The upper lift cylinder of an operating table pushes up the column's top stage through this rod. Oil for the piston also has to pass down through it, from a valve on its upper end.

Measured from the shoulder that the piston seats on:
- Piston: 20 mm thick, threaded M16.
- Gland: 22 mm bush, rod seal and wiper; stroke 250 mm.
- Top plate: 15 mm thick with a 17 mm hole, resting on a shoulder at 305 mm. An 8 mm M16 nut holds it.
- Valve: M8x1 bolt, seated on the rod's end at 337 mm.
- The rod must be held still while the nut is tightened.
- Oil flow 1.15 l/min.
- Push up to 28.9 kN, pull up to 20.2 kN. Fully out, the cylinder is 603 mm long.
- 300 a year.

Feeding the oil through the rod saves a moving hose to the piston's side, so I start from bright C45 tube with a 6 mm core. At 1.15 l/min the oil moves at 0.7 m/s in it. The running surface is induction hardened, ground and hard chromed to 21.95 mm.

For buckling I treat the whole 603 mm as rod, pinned at both ends. With I = 11,300 mm⁴ it carries 65 kN, 2.2 times the push.

Push goes through the two shoulders. Pull goes through the M16 studs, and their 13.2 mm undercuts are the weakest section: 20,200/109 mm² = 185 MPa.

The lower stud is 18 mm long, inside the piston's 20 mm. The upper one is 32 mm, for plate, nut and valve seat. Its last 7 mm carry 13 mm spanner flats, which stay free above the nut, and its end is tapped M8x1, 12 mm deep.

CAD program (CadQuery, mm):

```python
"""Lift cylinder rod."""

import cadquery as cq

SIDES = (-1, 1)
STAGE_STROKE = 250
CAP_T = 15  # the plate that the gland passes
PORT_DEPTH = 12
ROD_D = 22
ROD_PLAY = 0.05
ROD_CORE = 6
GLAND_IN = 30
GLAND_FLANGE = 6
PROUD = 4  # the closed rod beyond the gland
STUD = 18
FLATS = (13, 25, 32)

length = STAGE_STROKE + GLAND_IN + CAP_T + GLAND_FLANGE + PROUD
radius, core = (ROD_D - ROD_PLAY) / 2, ROD_CORE / 2
flats, start, stop = FLATS


def stud(long):
    """Corners (radius, height) of a threaded stud with an undercut at its root."""
    return [(6.6, 0), (6.6, 4), (8, 4), (8, long - 1.5), (6.5, long), (core, long)]


# The rod with a stud at each end, bored through
profile = [
    *[(r, -z) for r, z in reversed(stud(STUD))],
    (radius - 0.5, 0),
    (radius, 1),
    (radius, length - 1),
    (radius - 0.5, length),
    *[(r, length + z) for r, z in stud(stop)],
]
rod = cq.Workplane("XZ").polyline(profile).close().revolve(360, (0, 0), (0, 1))

# Flats at the tip of the upper stud
flat_cuts = (
    cq.Workplane("XY", origin=(0, 0, length + start))
    .pushPoints([(0, s * (flats / 2 + ROD_D) / 2) for s in SIDES])
    .rect(2 * radius, ROD_D - flats / 2)
    .extrude(stop - start)
)
rod = rod.cut(flat_cuts)

# Port in the upper end
result = rod.faces(">Z").workplane(origin=(0, 0, 0)).hole(8, PORT_DEPTH)
```
